- This part encloses the piston of a miniature air gripper and carries the gripper on its machine.
- Datum: centre of the front joint face; x across, y rearwards, z through the thickness.
- Guide head in front, 22.5 x 15 mm: M2 threads at x 8, z -4.8 and x -8, z 4.8; a 2 mm dowel at x 8, z 4.8 stands out 2 mm.
- Piston: 11 mm seal, 3.44 mm stroke, rear stop at y 10. The seal works between y 4.1 and 8.6.
- Rod cover: 11.46 mm plug with an O-ring, reaching y 2.5.
- Machine plate, at y 13 or less: M2.5 screws at x ±8 with 4 mm sleeves, 1 mm deep; M3 air at x 5.4, z 5.4 (opening) and x -5.4, z -5.4 (closing). While the elbows feed, an M3 plug 3 mm long, set flush, shuts each of these two.
- Two M3 elbows on the +x side, 6.05 mm over their hexagons, studs 2.5 mm.
- Dry air, up to 8 bar. 1,000 a year.

The housing is a pressure vessel, a seal track and a mounting block in one. I mill it from 6061-T6 bar and anodise it, bore included, so that the O-ring runs on a hard surface.

The body is 21.4 x 14.6 x 11.5 mm. A blind 11 mm bore, 10 deep, leaves a 1.5 mm floor as the piston's stop. The first 3.6 mm are opened to 11.5 mm for the cover. All rod-side air openings lie in this wider part, so the piston seal passes them without touching; 30 degree ramps lead it into the bore.

The side ports stand 7.6 mm apart on the diagonal, so the hexagons clear by 1.5 mm. One millimetre drillings lead to the bore. The rear opening port joins its side port by a cross drilling; the closing one uses a 1.5 mm gallery and a slot cut from inside the bore.

The price of the given rear port places is a wall of only 0.4 mm beside the thread.

The part in FreeCAD (millimetres):

```python
"""Cylinder housing."""

import FreeCAD as App
import Part
from FreeCAD import Vector
from math import radians, tan

EDGE = 0.2
REAM_STOCK = 0.1
BORE_D = 11
HOUSING_W, HOUSING_T, HOUSING_L = 21.4, 14.6, 11.5
HOUSING_CORNER = 0.5
BORE_DEPTH = 10
SEAT_D, SEAT_DEPTH = 11.5, 3.6  # takes the cover, and lets the piston seal pass the ports
RAMP = 30  # lead-in for the seals
MOUNT_X = 8
REAR_MOUNTS = [(MOUNT_X, 0), (-MOUNT_X, 0)]
REAR_THREAD = (2.5, 0.45, 5.1, 5.9, 140)  # d, pitch, length, drilled, point
SLEEVE_D, SLEEVE_DEPTH = 4, 1.1  # H7 seats for 4 x 2 centring sleeves
BODY_SCREW_Z = 4.8
BODY_SCREWS = [(MOUNT_X, -BODY_SCREW_Z), (-MOUNT_X, BODY_SCREW_Z)]
BODY_HOLE_D, COUNTERBORE_D, COUNTERBORE_DEPTH = 2.2, 4.1, 6.4  # for ISO 4762 M2 x 8, depth
DOWEL_AT = (MOUNT_X, BODY_SCREW_Z)  # clocks the head on the housing
DOWEL_D = 2
DOWEL_SLIP_D = 2.07
DOWEL_REAMED, DOWEL_DRILLED = 2.2, 2.8
OPEN_PORT, CLOSE_PORT = (8.7, 3.5), (3.3, -1.8)  # y, z
PORT_THREAD = (3, 0.5, 3.25, 4, 180)  # for a stud 2.5 long or a plug, depth
ORIFICE_D = 1
ORIFICES = [(9.3, 3.1), (2.9, -1.8)]  # y, z
ORIFICE_DEPTH = 6.8
LINK, LINK_DEPTH = (8.1, 3.9), 5.5  # joins the two opening ports below the rear plug's tip
PLUG_X, PLUG_Z = 5.4, 5.4
REAR_PORTS = [(PLUG_X, PLUG_Z), (-PLUG_X, -PLUG_Z)]  # open, close
PLUG_THREAD = (3, 0.5, 3.75, 4.5, 140)
GALLERY_D, GALLERY_DEPTH = 1.5, 9.2  # from the rear closing port to the rod's side
WINDOW_D, WINDOW_W = 7, 1  # a slot from the bore to the gallery
WINDOW_AT, WINDOW_Y = (-2.65, -2.65), 3.5  # x and z of its centre, y of its rear flank

# the ways the tools go in
FROM_FRONT = Vector(0, 1, 0)
FROM_REAR = Vector(0, -1, 0)
FROM_SIDE = Vector(-1, 0, 0)


def sink(at, into, d, angle=90, down=0):
    """A countersink or drill point."""
    return [Part.makeCone(d / 2, 0, d / 2 / tan(radians(angle / 2)), at + into * down, into)]


def ramp(at, into, wide, narrow, angle, down=0):
    """A lead-in, at an angle to the bore."""
    return [Part.makeCone(wide / 2, narrow / 2, (wide - narrow) / 2 / tan(radians(angle)), at + into * down, into)]


def drill(at, into, d, depth, point=180):
    """A blind hole."""
    tools = [Part.makeCylinder(d / 2, depth, at, into)]
    if point < 180:
        tools += sink(at, into, d, point, depth)
    return tools


def tap(at, into, thread):
    """A tapped hole."""
    d, pitch, length, drilled, point = thread
    return drill(at, into, d - pitch, drilled, point) + drill(at, into, d, length)


housing = Part.makeBox(HOUSING_W, HOUSING_L, HOUSING_T, Vector(-HOUSING_W / 2, 0, -HOUSING_T / 2))
housing = housing.makeChamfer(HOUSING_CORNER, [e for e in housing.Edges if e.BoundBox.YLength > HOUSING_L / 2])
housing = housing.makeChamfer(EDGE, [e for e in housing.Edges if e.BoundBox.YLength < HOUSING_L / 2])

tools = []

at = Vector(0, 0, 0)
tools += drill(at, FROM_FRONT, BORE_D, BORE_DEPTH)
tools += drill(at, FROM_FRONT, SEAT_D, SEAT_DEPTH)
tools += ramp(at, FROM_FRONT, SEAT_D + 2 * EDGE, SEAT_D, RAMP)
tools += ramp(at, FROM_FRONT, SEAT_D, BORE_D, RAMP, SEAT_DEPTH)

at = Vector(DOWEL_AT[0], 0, DOWEL_AT[1])
tools += drill(at, FROM_FRONT, DOWEL_SLIP_D, DOWEL_REAMED)
tools += drill(at, FROM_FRONT, DOWEL_D - REAM_STOCK, DOWEL_DRILLED, 140)
tools += sink(at, FROM_FRONT, DOWEL_D + 2 * EDGE)

for x, z in REAR_MOUNTS:
    at = Vector(x, HOUSING_L, z)
    tools += drill(at, FROM_REAR, SLEEVE_D, SLEEVE_DEPTH)
    tools += tap(at, FROM_REAR, REAR_THREAD)

for x, z in BODY_SCREWS:
    at = Vector(x, HOUSING_L, z)
    tools += drill(at, FROM_REAR, COUNTERBORE_D, COUNTERBORE_DEPTH)
    tools += drill(at, FROM_REAR, BODY_HOLE_D, HOUSING_L)

for x, z in REAR_PORTS:
    tools += tap(Vector(x, HOUSING_L, z), FROM_REAR, PLUG_THREAD)
tools += drill(Vector(-PLUG_X, HOUSING_L, -PLUG_Z), FROM_REAR, GALLERY_D, GALLERY_DEPTH, 140)
tools += drill(Vector(WINDOW_AT[0], WINDOW_Y, WINDOW_AT[1]), FROM_REAR, WINDOW_D, WINDOW_W)

for y, z in (OPEN_PORT, CLOSE_PORT):
    tools += tap(Vector(HOUSING_W / 2, y, z), FROM_SIDE, PORT_THREAD)
for y, z in ORIFICES:
    tools += drill(Vector(HOUSING_W / 2, y, z), FROM_SIDE, ORIFICE_D, ORIFICE_DEPTH)
tools += drill(Vector(HOUSING_W / 2, *LINK), FROM_SIDE, ORIFICE_D, LINK_DEPTH)

for tool in tools:
    housing = housing.cut(tool)

result = housing.removeSplitter()
Part.show(result)
```
